Two of these gaskets bed the oil glass of a vacuum pump, one on each side, so that it seals and neither face touches metal. The round-ended glass is 26 × 90 mm and 3 mm thick; it lies in a pocket 28 × 92 mm at its mouth, 27.4 × 91.4 mm at its floor and 5.4 mm deep once closed, between window openings of 14 × 78 mm on the oil side and 14.8 × 78.8 mm on the outside, which must not be covered. Mineral oil with solvent vapour, at up to about 90 °C and 0.5 bar gauge, reaches the inner one, and 4,800 pieces a year are needed.

With the glass in place the pocket leaves 5.4 − 3 = 2.4 mm, or 1.2 for each gasket. Sheet of 1.5 mm is therefore squeezed by 20%, enough to seal and to take up small errors in the glass and the castings. The metal faces meet before the rubber is crushed.

FKM stands hot oil and the vapour of hydrocarbons and most chlorinated solvents. Ketones and esters, such as acetone and ethyl acetate, swell it badly, so a pump with these gaskets must not draw their vapour. The shape is flat, so a steel-rule die cuts it from sheet, and one shape serves both sides of the glass.

The outside is 27.5 × 91.5, which drops into the pocket's mouth and centres itself at the floor. The opening is 18 × 82, which before the squeeze clears the inner window by 2 mm all round and the outer one by 1.6 mm. Rubber keeps its volume, so the squeeze moves this edge inward: by 4 × 0.3 / 1.2 = 1 mm if all the rubber moves that way, and by about 1.5 mm at mid-thickness, where it bulges most. Both windows stay clear. An opening of 16 × 80 would clear the outer window by only 0.6 mm, and its edge would move by at least 5 × 0.3 / 2 / 1.2 = 0.6 mm, so a thin line of rubber would show there. With 18 × 82, 4 mm of glass still bears on the gasket all round. At 0.5 bar the oil pushes on the glass with 1,407 mm² × 0.05 N/mm² = 70 N, which adds only 0.09 MPa to the outer gasket.

The part in CadQuery (millimetres):

```python
"""Sight gasket."""

import cadquery as cq

WINDOW_W = 14
WINDOW_H = 78
GLASS_W = 26
GLASS_H = 90
PAD_T = 1.5

result = (
    cq.Workplane("XY")
    .slot2D(GLASS_H + 1.5, GLASS_W + 1.5, 90)
    .slot2D(WINDOW_H + 4, WINDOW_W + 4, 90)  # the squeeze moves this edge inward
    .extrude(PAD_T)
)
```
